Eight sample lines enter an instrument through its side wall, and a bundle of eight return lines leaves there. This part holds them all.

From the centre of the fixing screws, seen from outside:
- The wall has a window 37 wide and 93 high, its centre 1 mm up, and M3 nuts at 53 mm above and below.
- Inlets are bulkhead unions: 9.53 mm threaded body with one flat 4.1 mm from its axis, outside head 11.5 across, inside nut 12.7 across flats. Users screw finger-tight fittings into them, so the unions must not turn.
- The return bundle passes a rubber grommet for a 16 mm hole in 1.5 mm sheet; its outer flange is 22 across. The bundle should leave below the inlets, so it doesn't hang over them.
- It meets drips of dilute acid and buffer.
- 150 a year, as one unit that is fitted with its unions before it goes on the wall.

The grommet calls for 1.5 mm sheet, so the plate is laser-cut from 5052-H32 of that thickness, 48 x 116 mm, and powder-coated against drips. It overlaps the window all round.

The unions stand in two columns of four, 19 mm apart across and 17 mm upward. Their nuts measure 14.7 mm over the corners, so they clear each other by at least 2.3 mm. The rows lie at 40, 23, 6 and -11 mm. At the top the nuts just pass the window's edge, which is as high as the group can go.

Each hole is a D: 9.93 mm round with its flat 4.3 mm from the axis, 0.2 mm of play all round the body. The powder coat lays 0.06 to 0.1 mm on every edge, so at least 0.1 mm of play is left. Holes cut with only 0.1 mm would keep 0.04 mm at best, and might keep the unions out. The flat stops the union from turning under a user's fingers, and the laser cuts it at no extra cost.

The 16 mm grommet hole lies at -33, which leaves 7 mm between its flange and the lowest heads.

The model, in build123d:

```python
"""Port plate."""

from build123d import *

THIN = 1.5
CLEAR = {3: 3.4, 4: 4.5, 5: 5.5}
PORT_PITCH_X = 19
PORT_PITCH_Z = 17
PORT_PLATE_W, PORT_PLATE_H, PORT_SCREW_SPAN = 48, 116, 106
PORT_TOP, RETURN_DROP = 40, 33
UNION_THREAD = 9.53
UNION_FLAT = 4.1
UNION_PLAY = 0.2  # all round, as cut; the powder coat takes up to 0.1 of it
GROMMET_HOLE = 16
CHANNELS = 8
SIDES = (-1, 1)
PORTS = [(i * PORT_PITCH_X / 2, PORT_TOP - k * PORT_PITCH_Z) for i in SIDES for k in range(CHANNELS // 2)]


def union_section(play):
    """An inlet union's body, whose flat keeps it from turning in the plate."""
    with BuildSketch() as sketch:
        Circle(UNION_THREAD / 2 + play)
        with Locations((UNION_FLAT + play, 0)):
            Rectangle(UNION_THREAD, UNION_THREAD, align=(Align.MIN, Align.CENTER), mode=Mode.SUBTRACT)
    return sketch.sketch


with BuildPart() as part:
    with BuildSketch():
        RectangleRounded(PORT_PLATE_W, PORT_PLATE_H, 1)
        with Locations(*PORTS):
            add(union_section(UNION_PLAY), mode=Mode.SUBTRACT)
        with Locations((0, -RETURN_DROP)):
            Circle(GROMMET_HOLE / 2, mode=Mode.SUBTRACT)
        with GridLocations(0, PORT_SCREW_SPAN, 1, 2):
            Circle(CLEAR[3] / 2, mode=Mode.SUBTRACT)
    extrude(amount=THIN)

result = part.part
```
